- Task: props the left upright of a squat machine against its standing deck.
- Datum: the centre of the brace's foot on the deck's top face, which is 6.35 mm steel plate.
- The upright is steel, 60.3 mm across. The joint's centre on its axis is 325.9 mm above the datum and 132.2 mm away in plan: 98.2 mm inwards and 88.6 mm to the rear.
- The upright leans 5.3° forward. That takes it 3.9° out of the plumb plane through datum and joint.
- Load: steadies the upright when a hand pulls 500 N fore or aft, 720 mm above the joint.
- The catch for the parked lever hangs between the two uprights. With 300 kg of plates on the lever it tips each upright rearwards with about 300 N m at the joint, and a hand may pull at the same time.
- Shoes knock against it; sweat runs down it.
- 120 a year.

A straight prop would meet the upright at about 26°. On a 31.75 mm tube that makes a saddle some 72 mm long, with a corner too tight for the welding torch. So the tube rises plumb from the deck and then bends 55° towards the upright, which it meets at 58.6°. The foot is cut square and stands flat on the plate.

The bend has a centre-line radius of 150 mm, nearly five diameters, which a draw bender makes without flattening the tube much. The 155 mm of straight tube below it gives the clamp its hold.

The saddle is turned by the upright's 3.9° lean, so this piece fits the left side only. I choose 31.75 x 3 mm tube in S355. The stress is estimated near 100 MPa from the hand alone, which tips the upright with 500 N x 0.72 m = 360 N m at the joint. The parked lever adds 300 N m to a pull aft, so the two together give about 100 x (1 + 300/360) = 183 MPa, some half of the steel's yield of 355 MPa. This is still to be proved by a pull aft on the first machine, with 300 kg parked.

The part in CadQuery (millimetres):

```python
"""Left brace."""

from math import cos, degrees, radians, sin, tan
import cadquery as cq

FLOOR_H = 50.8
POST_D = 101.6
UPRIGHT_D = 60.325
BRACE_D = 31.75
DECK_T = 6.35
MIDDLE_Y = 555
REAR_Y = 1645
FOOT_WALL = 5
FLOOR_TOP = FOOT_WALL + FLOOR_H
POST_X = 283
INNER_LEG_X = 134
LEG_L = 192
RAIL_Z = 112
RAIL_WAY = cq.Vector(POST_X - INNER_LEG_X, REAR_Y - MIDDLE_Y)
DECK_Z = FLOOR_TOP + LEG_L
UPRIGHT_Y = 722
LEAN = 5.3
UPRIGHT_X = INNER_LEG_X + (UPRIGHT_Y - MIDDLE_Y) * RAIL_WAY.x / RAIL_WAY.y
UPRIGHT_WAY = cq.Vector(0, -sin(radians(LEAN)), cos(radians(LEAN)))
HANDLE_WALL = 3
BRACE_X, BRACE_Y, BRACE_TOP = 255, 590, 580
BRACE_R, BRACE_BEND, BRACE_EAR = 150, 55, 16
BRACE_WAY = cq.Vector(UPRIGHT_X - BRACE_X, UPRIGHT_Y - (BRACE_TOP - RAIL_Z) * tan(radians(LEAN)) - BRACE_Y)
BRACE_END = cq.Vector(BRACE_WAY.Length, 0, BRACE_TOP - DECK_Z - DECK_T)  # on the upright's axis
BRACE_ARM = (BRACE_END.x - BRACE_R * (1 - cos(radians(BRACE_BEND)))) / sin(radians(BRACE_BEND))
BRACE_LEG = BRACE_END.z - BRACE_R * sin(radians(BRACE_BEND)) - BRACE_ARM * cos(radians(BRACE_BEND))
BRACE_ROLL = degrees(BRACE_WAY.cross(cq.Vector(0, 0, 1)).getAngle(UPRIGHT_WAY)) - 90  # the upright leans out of the brace's plane
BRACE_TILT = degrees(BRACE_WAY.getAngle(UPRIGHT_WAY)) - 90


def cope(body, d, at, tilt=0, roll=0):
    """Cuts the saddle in which a tube of diameter d lies."""
    place = (
        cq.Location(at)
        * cq.Location((0, 0, 0), (0, 1, 0), -tilt)
        * cq.Location((0, 0, 0), (1, 0, 0), -roll)
    )
    tube = cq.Workplane("XY").cylinder(2 * POST_D, d / 2).val().moved(place)
    return body.cut(cq.Workplane(obj=tube))


side = -1

path = (
    cq.Workplane("XZ")
    .moveTo(0, 0)
    .lineTo(0, BRACE_LEG)
    .tangentArcPoint(
        (BRACE_R * (1 - cos(radians(BRACE_BEND))), BRACE_R * sin(radians(BRACE_BEND))),
        relative=True,
    )
    .polarLine(BRACE_ARM - BRACE_EAR, 90 - BRACE_BEND)
)
brace = (
    cq.Workplane("XY")
    .circle(BRACE_D / 2)
    .circle(BRACE_D / 2 - HANDLE_WALL)
    .sweep(path)
)
brace = cope(brace, UPRIGHT_D, BRACE_END, tilt=BRACE_TILT, roll=side * BRACE_ROLL)

result = brace
```
